- Housing of a level guided air cylinder; 2,000 a year. Datum: stroke axis at the rear end, 24 mm above the base.
- Holds a piston for a 32 mm bore, 15 mm long over its bumpers, stroke 75 mm.
- End covers, 33.94 mm diameter: rear 3.8 mm thick; front 11.3 mm, of which 5.9 is flange. Each sits behind a 34 x 1.5 bore circlip that needs a 2 mm land and 0.2 mm float.
- Four guide bushes, 24 x 25 mm, one at each end, 39 mm either side of the axis.
- Base: M8 on 42 x 48 mm, front pair 21 mm from the front; M6 T-bolts 63 apart. Rear: M8, 20 deep, on 98 x 34 mm. Each of the two faces also takes two 4 mm dowel pins, 42 mm apart across the middle of its M8 pattern.
- Each chamber takes air at 1/8 taper thread from the left or the top. A 4 mm ball, pressed in at the rear face, plugs the open end of the air way there.
- A 6.4 mm wide switch slides along it, close to the bore.
- 1.0 MPa, proof 1.5 MPa.

The stack sets the length: 7.5 mm for rear cover and ring, 15 for the piston, 75 of stroke and 15 for the front cover make 112.5 mm.

Switch grooves and T-slots run the whole length, so I extrude the section in 6063-T6 and saw it. Its three bores have 1 mm a side to machine, because extruded bores stray. The main bore is honed to 32.025 mm, and 25 µm of hard anodising closes it to 32. The thinnest wall round it, 1.6 mm beside the base bolt holes, sees about 1.5 x 16 / 1.6 = 15 MPa at proof.

A 3 mm drilling slants from each top port over the guide bore into the chamber. The rear side port stands 30.5 mm from the end to clear the M8 hole, so its cross drilling meets a lengthwise one that leads to its top port. At the front, the bore opens to 33.1 mm and closes in a 20 degree taper, which leads the piston seal in past the air way.

The model, in build123d:

```python
"""Body. Origin on the bore axis in the rear face; the bores run along +Y."""

import math
from build123d import *

BORE = 32
STROKE = 75
BODY_W, BODY_H, BODY_L = 112, 48, STROKE + 37.5
GUIDE_PITCH = 78
ANODISE = 0.025  # half of it grows outward, so it closes a bore by its own thickness
EDGE = 0.3  # broken edges
DRILL_POINT = 118
CORNER_R, DIE_R = 1, 0.4
BORE_STOCK = 2  # on the diameter of the three extruded bores, which stray by up to 0.6
CROWN_W, CROWN_Z = 14, 19  # flat over the bore, between the switch grooves
GROOVE_X, GROOVE_W, GROOVE_MOUTH = 11.7, 6.6, 5.2
GROOVE_FLOOR, GROOVE_ROOF, GROOVE_LIP, GROOVE_TOP = 17, 20.1, 20.8, 21.8
TOP_RECESS, BOTTOM_RECESS = (32.4, 34.4), (30.6, 31.8)  # width at the lips, and at the face
CHANNEL_X, CHANNEL_W, CHANNEL_FLOOR_W, CHANNEL_DEPTH = 37.3, 18.5, 12.5, 6
SLOT_PITCH = 63  # T-slots for M6 bolts
SLOT_NECK, SLOT_LIP, SLOT_HEAD, SLOT_HEAD_H, SLOT_DEPTH = 6.5, 3.5, 10.5, 5.5, 9.5
HONED_D = BORE + ANODISE  # H8, and 32 H8 once it is anodised
GUIDE_BORE = 24  # H7
SEAT_D = 34  # H8, for both covers
RING_LAND, RING_GROOVE_D, RING_GROOVE_W = 2, 35.7, 1.65  # JIS B 2804 ring for a 34 bore
HEAD_SEAT_DEPTH, ROD_SEAT_DEPTH = 7.5, 9.6
SEAT_LEAD_D, SEAT_LEAD_ANGLE = 34.7, 30  # leads the 34.5 O-ring into the seat, and again out of the ring groove
ENTRY_D, ENTRY_DEPTH, ENTRY_ANGLE = 33.1, 15.3, 20  # the 32.9 piston seal passes the front air way untouched, then a taper leads it in
MOUNT_THREAD, MOUNT_DRILL = 8, 6.7
REAR_HOLES, REAR_THREAD_DEPTH, REAR_DRILL_DEPTH = (98, 34), 20, 22.5
FOOT_HOLES, FOOT_FROM_FRONT = (42, 48), 21
FOOT_Y = BODY_L - FOOT_FROM_FRONT - FOOT_HOLES[1] / 2
FOOT_CBORE_D, FOOT_CBORE_DEPTH = 11, 7.5
FOOT_THREAD_DEPTH = 16  # from below
DOWEL_D, DOWEL_DEPTH, DOWEL_PITCH = 4, 6, 42  # H7, for ISO 2338 pins
DOWEL_DRILL, DOWEL_DRILL_DEPTH = 3.8, 6.6
PORT_D, PORT_PITCH, PORT_DRILL = 9.728, 0.907, 8.6  # Rp1/8 to ISO 7-1
PORT_USEFUL = 7.4  # full thread that ISO 7-1 asks of a blind port
PORT_THREAD_DEPTH = round(PORT_USEFUL + 2 * PORT_PITCH, 1)  # with the tap's lead
PORT_DEPTH = round(PORT_THREAD_DEPTH + 1.5 * PORT_PITCH, 1)  # to a flat floor, which leaves 1.4 of wall over the guide bore
FRONT_PORT_Y = BODY_L - 12.5
TOP_PORT_X, TOP_PORT_YS = -34, (9, FRONT_PORT_Y)
SIDE_PORT_Z, SIDE_PORT_YS = 16, (30.5, FRONT_PORT_Y)
AIRWAY_D, SLANT_D = 3.8, 3
CROSS_DEPTH = BODY_W / 2 + TOP_PORT_X + 0.5  # side port to the line of the top ports
SLANT_X, SLANT_ANGLE, SLANT_DEPTH = TOP_PORT_X - 2, 40, 35  # top port into the bore
SLANT_YS = (TOP_PORT_YS[0] + 0.5, TOP_PORT_YS[1] - 0.5)  # clear of the cover seats
LINK_Z, LINK_DEPTH = 17, SIDE_PORT_YS[0] - 0.6  # lengthwise drilling that joins the two rear ports
BALL_SEAT_D = 3.97
BALL_SEAT_DEPTH = 3.2
BALL_RECESS_D, BALL_RECESS_DEPTH = 5.2, 0.6
DOWN = (Align.CENTER, Align.CENTER, Align.MAX)


def turned_section(points):
    """A closed half section from (radius, z) corners, to revolve about Z."""
    with BuildSketch(Plane.XZ) as section:
        Polygon(*points, align=None)
    return section.sketch


def drilled(d, depth):
    """The room that a twist drill leaves below z = 0."""
    point = d / 2 / math.tan(math.radians(DRILL_POINT / 2))
    with BuildPart(mode=Mode.PRIVATE) as hole:
        revolve(turned_section([(0, 0), (d / 2, 0), (d / 2, -depth), (0, -depth - point)]), Axis.Z)
    return hole.part


def sized_hole(d, depth, drill, drill_depth, sink=EDGE):
    """A blind hole below z = 0, tapped or reamed to d, with its mouth countersunk."""
    with BuildPart(mode=Mode.PRIVATE) as hole:
        add(drilled(drill, drill_depth))
        Cylinder(d / 2, depth, align=DOWN)
        Cone(d / 2, d / 2 + sink, sink, align=DOWN)
    return hole.part


def lead_in(mouth_d, d, angle):
    """A taper that closes from mouth_d at z = 0 to d below it."""
    with BuildPart(mode=Mode.PRIVATE) as taper:
        Cone(d / 2, mouth_d / 2, (mouth_d - d) / 2 / math.tan(math.radians(angle)), align=DOWN)
    return taper.part


def body_section():
    """The extruded section about the bore axis, with stock in its three bores."""
    half = BODY_H / 2
    with BuildSketch(mode=Mode.PRIVATE) as section:
        RectangleRounded(BODY_W, BODY_H, CORNER_R)
        for side, (at_lips, at_face) in ((1, TOP_RECESS), (-1, BOTTOM_RECESS)):
            groove_side = [(GROOVE_MOUTH / 2, GROOVE_TOP), (GROOVE_MOUTH / 2, GROOVE_LIP), (GROOVE_W / 2, GROOVE_ROOF), (GROOVE_W / 2, GROOVE_FLOOR)]
            right = [(CROWN_W / 2, CROWN_Z), (CROWN_W / 2, GROOVE_TOP),
                     *[(GROOVE_X - x, z) for x, z in groove_side], *[(GROOVE_X + x, z) for x, z in reversed(groove_side)],
                     (at_lips / 2, GROOVE_TOP), (at_face / 2, half)]
            outline = right + [(-x, z) for x, z in reversed(right)]
            Polygon(*[(side * x, side * z) for x, z in outline], align=None, mode=Mode.SUBTRACT)
        with Locations((CHANNEL_X, half)):  # relief channel over the right guide bore
            Polygon((CHANNEL_W / 2, 0), (-CHANNEL_W / 2, 0), (-CHANNEL_FLOOR_W / 2, -CHANNEL_DEPTH), (CHANNEL_FLOOR_W / 2, -CHANNEL_DEPTH), align=None, mode=Mode.SUBTRACT)
        with Locations((-SLOT_PITCH / 2, -half), (SLOT_PITCH / 2, -half)):
            Rectangle(SLOT_NECK, SLOT_DEPTH, align=(Align.CENTER, Align.MIN), mode=Mode.SUBTRACT)
            with Locations((0, SLOT_LIP)):
                Rectangle(SLOT_HEAD, SLOT_HEAD_H, align=(Align.CENTER, Align.MIN), mode=Mode.SUBTRACT)
        relief_z = SLOT_LIP + SLOT_HEAD_H - half - 0.01  # the T-slots' relief is too shallow for the die's radius
        corners = section.vertices().filter_by(lambda v: abs(v.X) < BODY_W / 2 - 2 * CORNER_R)
        shallow = corners.filter_by(lambda v: relief_z < v.Y < 0 and abs(abs(v.X) - SLOT_PITCH / 2) < SLOT_NECK / 2 + 0.01)
        fillet(corners - shallow, DIE_R)
        Circle((BORE - BORE_STOCK) / 2, mode=Mode.SUBTRACT)
        with GridLocations(GUIDE_PITCH, 0, 2, 1):
            Circle((GUIDE_BORE - BORE_STOCK) / 2, mode=Mode.SUBTRACT)
    return section.sketch


rear, front = Plane.XZ, Plane((0, BODY_L, 0), x_dir=(1, 0, 0), z_dir=(0, 1, 0))
top, bottom = Plane.XY.offset(BODY_H / 2), Plane((0, 0, -BODY_H / 2), x_dir=(-1, 0, 0), z_dir=(0, 0, -1))
side = Plane((-BODY_W / 2, 0, 0), x_dir=(0, 1, 0), z_dir=(-1, 0, 0))
dowel = sized_hole(DOWEL_D, DOWEL_DEPTH, DOWEL_DRILL, DOWEL_DRILL_DEPTH)
seat_lead = lead_in(SEAT_LEAD_D, SEAT_D, SEAT_LEAD_ANGLE)
with BuildPart() as port:
    Cylinder(PORT_DRILL / 2, PORT_DEPTH, align=DOWN)
    Cylinder(PORT_D / 2, PORT_THREAD_DEPTH, align=DOWN)
    Cone(PORT_D / 2, PORT_D / 2 + EDGE, EDGE, align=DOWN)
with BuildPart() as body:
    with BuildSketch(rear):
        add(body_section())
        Circle(HONED_D / 2, mode=Mode.SUBTRACT)
        with GridLocations(GUIDE_PITCH, 0, 2, 1):
            Circle(GUIDE_BORE / 2, mode=Mode.SUBTRACT)
    extrude(amount=-BODY_L)
    for end, depth in ((rear, HEAD_SEAT_DEPTH), (front, ROD_SEAT_DEPTH)):
        with Locations(end):  # cover seat, ring groove and lead-ins
            Cylinder(SEAT_D / 2, depth, align=DOWN, mode=Mode.SUBTRACT)
            with Locations((0, 0, -RING_LAND)):
                Cylinder(RING_GROOVE_D / 2, RING_GROOVE_W, align=DOWN, mode=Mode.SUBTRACT)
            with Locations((0, 0, 0), (0, 0, -RING_LAND - RING_GROOVE_W)):
                add(seat_lead, mode=Mode.SUBTRACT)
            with GridLocations(GUIDE_PITCH, 0, 2, 1):
                Cone(GUIDE_BORE / 2, GUIDE_BORE / 2 + EDGE, EDGE, align=DOWN, mode=Mode.SUBTRACT)
    with Locations(front):  # the piston's way in
        Cylinder(ENTRY_D / 2, ENTRY_DEPTH, align=DOWN, mode=Mode.SUBTRACT)
        with Locations((0, 0, -ENTRY_DEPTH)):
            add(lead_in(ENTRY_D, HONED_D, ENTRY_ANGLE), mode=Mode.SUBTRACT)
    with Locations(rear):  # rear mounting face
        with Locations((0, 0, -HEAD_SEAT_DEPTH)):
            Cone(HONED_D / 2, HONED_D / 2 + EDGE, EDGE, align=DOWN, mode=Mode.SUBTRACT)
        with GridLocations(*REAR_HOLES, 2, 2):
            add(sized_hole(MOUNT_THREAD, REAR_THREAD_DEPTH, MOUNT_DRILL, REAR_DRILL_DEPTH), mode=Mode.SUBTRACT)
        with GridLocations(DOWEL_PITCH, 0, 2, 1):
            add(dowel, mode=Mode.SUBTRACT)
        with Locations((TOP_PORT_X, LINK_Z)):
            Cylinder(BALL_RECESS_D / 2, BALL_RECESS_DEPTH, align=DOWN, mode=Mode.SUBTRACT)
            Cylinder(BALL_SEAT_D / 2, BALL_SEAT_DEPTH, align=DOWN, mode=Mode.SUBTRACT)
            add(drilled(AIRWAY_D, LINK_DEPTH), mode=Mode.SUBTRACT)
    with Locations(top * Pos(0, FOOT_Y)), GridLocations(*FOOT_HOLES, 2, 2):
        CounterBoreHole(MOUNT_DRILL / 2, FOOT_CBORE_D / 2, FOOT_CBORE_DEPTH)
    with Locations(bottom * Pos(0, FOOT_Y)):  # bottom mounting face
        with GridLocations(*FOOT_HOLES, 2, 2):
            add(sized_hole(MOUNT_THREAD, FOOT_THREAD_DEPTH, MOUNT_DRILL, FOOT_THREAD_DEPTH), mode=Mode.SUBTRACT)
        with GridLocations(DOWEL_PITCH, 0, 2, 1):
            add(dowel, mode=Mode.SUBTRACT)
    with Locations(*[top * Pos(TOP_PORT_X, y) for y in TOP_PORT_YS]):
        add(port.part, mode=Mode.SUBTRACT)
    with Locations(*[top * Pos(SLANT_X, y) * Rot(0, -SLANT_ANGLE, 0) for y in SLANT_YS]):
        add(drilled(SLANT_D, SLANT_DEPTH), mode=Mode.SUBTRACT)
    with Locations(*[side * Pos(y, -SIDE_PORT_Z) for y in SIDE_PORT_YS]):
        add(port.part, mode=Mode.SUBTRACT)
        add(drilled(AIRWAY_D, CROSS_DEPTH), mode=Mode.SUBTRACT)

result = body.part
```
